Each mower has two of these levers side by side on a 20 mm steel shaft, 600 a year, and together they take up to 1000 N from an actuator whose 6.3 mm cross pin joins them. The 50 mm stroke must turn the shaft 34 degrees to lower or raise the cutting deck, but the ground may also push the deck up at any time, and then the shaft has to turn on by up to 40.6 degrees in the lifting direction while the pin stands still. A tray lies 103 mm above the shaft's axis, and clippings and water reach the joint.

A stroke of 50 mm over 34 degrees fixes the pin's radius: 25 / sin 17 = 85.5 mm. To let the shaft turn on without the pin, the lever has an arc-shaped slot about the shaft and not a round hole. The deck hangs with the pin at one end of the slot. The slot spans 42.6 degrees, 2 more than the float needs, so the pin never reaches the other end and, as long as it slides freely, a knock cannot load the actuator.

The slot is 7 mm wide for the 6.3 mm pin, with 6.5 mm of plate on either side. Levers and shaft are painted after welding, and 0.06 to 0.1 mm of paint on each flank takes 0.12 to 0.2 mm of the 0.7 mm of play, which leaves at least 0.5 mm. A slot of 6.5 mm would have only 0.2 mm of play for the paint to fill, so the pin could jam, the more so with clippings in the slot, and a knock would then reach the actuator. The lever's reach of 95.5 mm stays 7.5 mm under the tray.

Laser-cut S235 of 4 mm is enough. Each lever takes 500 N, which presses on the slot with 20 MPa and bends the root, taken across its hole, by 60 MPa. The root is a disc of 36 mm round a 20.2 mm hole, which slips on the shaft for welding.

The part in FreeCAD (millimetres):

```python
"""Lift lever. The deck hangs on the actuator's pin at the slot's end on the x axis. From any cut the slot lets it rise to its stop, and no knock reaches the actuator."""

import math
import FreeCAD as App
import Part
from FreeCAD import Vector

EAR = 4
SLEEVE_D = 20
CUT_HIGH = 70
CUT_LOW = 20
LINK_L = 110
LINK_UP = 22
FLOAT = 12
LINK_DOWN, LINK_STOP = (math.degrees(math.asin(math.sin(math.radians(LINK_UP)) + drop / LINK_L)) for drop in (CUT_HIGH - CUT_LOW, -FLOAT))
SWING = LINK_DOWN - LINK_UP
STROKE = 50
LEVER_L = STROKE / 2 / math.sin(math.radians(SWING / 2))
ACTUATOR_PIN_D = 6.3


def polar(radius, degrees, centre=Vector(0, 0, 0)):
    return centre + Vector(radius * math.cos(math.radians(degrees)), radius * math.sin(math.radians(degrees)), 0)


def bend(radius, start, stop, centre=Vector(0, 0, 0)):
    """An arc edge about centre, from one angle to another."""
    return Part.Arc(*[polar(radius, a, centre) for a in (start, (start + stop) / 2, stop)]).toShape()


LIFT_ROOT = SLEEVE_D / 2 + 8

end, arc = 10, LINK_DOWN - LINK_STOP + 2
flank = math.degrees(math.acos((LIFT_ROOT - end) / LEVER_L))
first, last = polar(LEVER_L, 0), polar(LEVER_L, -arc)
outline = Part.Wire([
    bend(LIFT_ROOT, flank, 360 - arc - flank),
    Part.LineSegment(polar(LIFT_ROOT, -arc - flank), polar(end, -arc - flank, last)).toShape(),
    bend(end, -arc - flank, -arc, last),
    bend(LEVER_L + end, -arc, 0),
    bend(end, 0, flank, first),
    Part.LineSegment(polar(end, flank, first), polar(LIFT_ROOT, flank)).toShape(),
])
lever = Part.Face(outline).extrude(Vector(0, 0, EAR))

pin_r = (ACTUATOR_PIN_D + 0.7) / 2  # the pin slides freely between painted flanks
slot = Part.Wire([
    bend(LEVER_L + pin_r, -arc, 0),
    bend(pin_r, 0, 180, first),
    bend(LEVER_L - pin_r, 0, -arc),
    bend(pin_r, 180 - arc, 360 - arc, last),
])
lever = lever.cut(Part.Face(slot).extrude(Vector(0, 0, EAR)))
lever = lever.cut(Part.makeCylinder(SLEEVE_D / 2 + 0.1, EAR))

result = lever
Part.show(result)
```
